A drone's flight electronics are reached through an opening in its deck. This piece keeps rain and knocks off them, and comes off whenever an arm is unplugged.

Measured from the opening's centre and the deck's top face:
- Opening: 164 mm square, corners cropped by 34 mm.
- Eight posts with M3 threads stand under the deck at (±93, ±55) and (±55, ±93) mm.
- A mast foot and a cable grommet begin 101 mm forward of the centre.
- Spare leads need 25 mm of free height over the opening's middle.
- Satellite and control radio must not be screened.
- -10 to 40 °C, sun, light rain, handling with gloves.

Yearly need: 200.

A light shell, open to radio, 200 times a year: that suits vacuum forming in ABS, with one raised tool and a trim on the router. I start from 2 mm sheet and count on 1.6 mm in the walls and 1.3 mm at the rim, since the sheet thins as it is drawn.

The room inside starts 173 mm wide, which clears the 164 mm opening all round. Its band leans in 2.5 mm over 17 mm of height, about 8°, so the shell lifts off the tool. Above it a hipped roof sheds water and rises to a flat 90 mm square at 31 mm, over the 25 mm asked. Inner edges have a 2 mm radius, so the sheet isn't drawn over a sharp edge.

The flange is an octagon 198 mm across. It ends 99 mm from the centre, 2 mm short of the grommet, and leaves 4.4 mm of material outside the 3.2 mm screw holes.

CAD program (FreeCAD, mm):

```python
"""Cover."""

import math

import FreeCAD as App
import Part
from FreeCAD import Vector

CLEAR = {2: 2.2, 3: 3.2, 4: 4.3}  # clearance drills
COVER_HOLES = [(sx * x, sy * y) for x, y in ((93, 55), (55, 93)) for sx in (-1, 1) for sy in (-1, 1)]
COVER_WALL = 1.6
COVER_RIM = 1.3
COVER_EDGE = 2
COVER_FLANGE, COVER_FLANGE_CROP = 198, 39
COVER_BAND, COVER_TOP = [(0, 173, 35), (17, 168, 34)], (31, 90)  # inside: height, width, cropped corner


def octagon(z, width, crop):
    a, b = width / 2, width / 2 - crop
    corners = ((a, -b), (a, b), (b, a), (-b, a), (-a, b), (-a, -b), (-b, -a), (b, -a))
    return [Vector(x, y, z) for x, y in corners]


def square(z, width):
    a = width / 2
    return [Vector(x, y, z) for x, y in ((a, -a), (a, a), (-a, a), (-a, -a))]


def frustum(low, high):
    """The flat-sided solid between two level rings of points."""
    rings = [low, high]
    rings += [[low[i - 1], low[i], high[i], high[i - 1]] for i in range(len(low))]
    faces = [Part.Face(Part.makePolygon(ring + ring[:1])) for ring in rings]
    return Part.makeSolid(Part.makeShell(faces))


def cover_dome(grow=0.0):
    """The room under the cover, or its outside when grown by the wall."""
    ((z0, w0, c0), (z1, w1, c1)), (top, flat) = COVER_BAND, COVER_TOP
    below, above = (2 * z0 - z1, 2 * w0 - w1, 2 * c0 - c1), (2 * z1 - z0, 2 * w1 - w0, 2 * c1 - c0)
    eaves = w1 + (w1 - flat) * (z1 - below[0]) / (top - z1)

    # inward lean of the sides, the cropped corners and the roof, per unit of height
    side = (w0 - w1) / 2 / (z1 - z0)
    corner = ((w0 - c0) - (w1 - c1)) / math.sqrt(2) / (z1 - z0)
    roof = (w1 - flat) / 2 / (top - z1)

    # level growth that moves each sloping face out by grow along its normal
    wider = 2 * grow * math.hypot(1, side)
    crop = wider - math.sqrt(2) * grow * math.hypot(1, corner)
    roof_wider = 2 * grow * math.hypot(1, roof)

    # a steep band under a hipped roof, whose ridges lift the band at its cropped corners
    band = frustum(*[octagon(z, w + wider, c + crop) for z, w, c in (below, above)])
    hips = frustum(square(below[0], eaves + roof_wider),
                   square(top + grow, flat + roof_wider - 2 * grow * roof))
    dome = band.common(hips)
    dome = dome.makeFillet(COVER_EDGE + grow, [e for e in dome.Edges if e.CenterOfMass.z > below[0] + 1])
    size = 2 * COVER_FLANGE
    return dome.common(Part.makeBox(size, size, size, Vector(-size / 2, -size / 2, 0)))


outside, room = cover_dome(COVER_WALL), cover_dome()

rim = octagon(0, COVER_FLANGE, COVER_FLANGE_CROP)
cover = Part.Face(Part.makePolygon(rim + rim[:1])).extrude(Vector(0, 0, COVER_RIM))
cover = cover.makeFillet(5, [e for e in cover.Edges if e.BoundBox.ZLength > COVER_RIM / 2])
cover = cover.fuse(outside).removeSplitter()
cover = cover.cut(room)
for x, y in COVER_HOLES:
    cover = cover.cut(Part.makeCylinder(CLEAR[3] / 2, COVER_RIM, Vector(x, y, 0)))

result = cover
Part.show(result)
```
